On a toy remote control, each thumbstick needs a part that carries the thumb pad and hides the mechanism at every angle. 200,000 a year.

Datum: the stick's pivot, heights along the centred stem, in mm.
- Stem: 4 across with two flats 3 apart, from 6.5 up to its end at 12.5. It tilts 25° each way on either axis, and about 21° when both are used.
- Mechanism: 13.2 square, top at 4.5; two sides reach out to 10, up to 4.0. The board under it has its top at -6.5.
- Housing window: 20 x 20 with 6 mm corner radii, centred. Its edge spans heights 11.1 to 12.8.
- Hollow under the window: about 15 in radius.
- Thumb pad: seat 7 across at 22.4, with a peg 3.9 across and 3.1 long.
- The part must turn and tilt with the stem without looseness.

A shape that tilts behind a window without opening a gap is a sphere about the pivot. The dome has a 14 mm outer radius and a 1.2 mm wall, moulded in ABS for a stiff, glossy surface.

Its skirt runs to 87° from the axis. At 25° on one axis the raised edge is still 14 x sin 62° = 12.4 mm out, beyond the window's edge at 10 mm. Both axes at 21° set the skirt's length: one to 78° would leave a gap of about 1 mm in one corner. Together they tilt the stem by 29.4°; the raised edge is then 14 x sin 57.6° = 11.8 mm out, past the window's corner at 11.7 mm, and the lowered edge, 6.2 mm below the pivot, stays 0.3 mm above the board.

The neck is 6.8 mm across at the top and at 25° just passes the window's upper edge, at about 9.8 mm.

Inside, a socket copies the flatted stem, which stops it turning. It is 0.03 mm tight over 5 mm and holds by press fit. The 4 mm hole for the pad's peg continues down as a core until 1.4 mm above the stem, which avoids a thick lump that would sink.

The model, in build123d:

```python
"""Stick dome. The origin is the stick's pivot."""

import math
from build123d import *

DOME_R, DOME_WALL, DOME_SKIRT, NECK_D, NECK_TOP = 14, 1.2, 87, 7, 22.4  # the neck's top is measured from the pivot
PAD_PEG = (4, 3.1)
DOME_GRIP, DOME_TIGHT = 5, 0.03  # length and interference of the dome's seat on the stem
STEM = (4, 3, 12.5)


def slope(degrees):
    return math.tan(math.radians(degrees))


def turned(profile):
    """A profile of (radius, height) turned about z."""
    return Solid.revolve(Face(Wire.make_polygon([(r, 0, z) for r, z in profile])), 360, Axis.Z)


def post(d, z0, z1, draft=0.8):
    """A round post, d across at its free end z0, that grows toward its root z1."""
    return turned([(0, z0), (d / 2, z0), (d / 2 + abs(z1 - z0) * slope(draft), z1), (0, z1)])


def pilot(d, z0, z1, draft=0.0):
    """A cored hole with a lead-in at its mouth z0."""
    mouth = z0 + math.copysign(0.3, z1 - z0)
    return turned([(0, z0), (d / 2 + 0.2, z0), (d / 2, mouth), (d / 2 - abs(z1 - mouth) * slope(draft), z1), (0, z1)])


def stem_section(less=0.0):
    with BuildSketch() as section:
        Circle((STEM[0] - less) / 2)
        Rectangle(STEM[1] - less, STEM[0], mode=Mode.INTERSECT)
    return section.sketch


inner, rim = DOME_R - DOME_WALL, DOME_R * math.cos(math.radians(DOME_SKIRT))
with BuildPart() as dome:
    Sphere(DOME_R)
    Sphere(inner, mode=Mode.SUBTRACT)
    split(bisect_by=Plane.XY.offset(rim))
    add(post(NECK_D - 0.2, NECK_TOP, DOME_R - 1))
    add(post(NECK_D - 0.4, STEM[2] - DOME_GRIP - 0.3, DOME_R - 1))
    for depth, less in ((0, DOME_TIGHT), (DOME_GRIP, DOME_TIGHT), (DOME_GRIP + 0.3, -0.5)):  # press fit on the module's flatted stem
        with BuildSketch(Plane.XY.offset(STEM[2] - depth)):
            add(stem_section(less))
    loft(ruled=True, mode=Mode.SUBTRACT)
    add(pilot(PAD_PEG[0], NECK_TOP, NECK_TOP - PAD_PEG[1]), mode=Mode.SUBTRACT)
    add(post(PAD_PEG[0] - 0.2, STEM[2] + 1.4, NECK_TOP - PAD_PEG[1], 0.9), mode=Mode.SUBTRACT)

result = dome.part
```
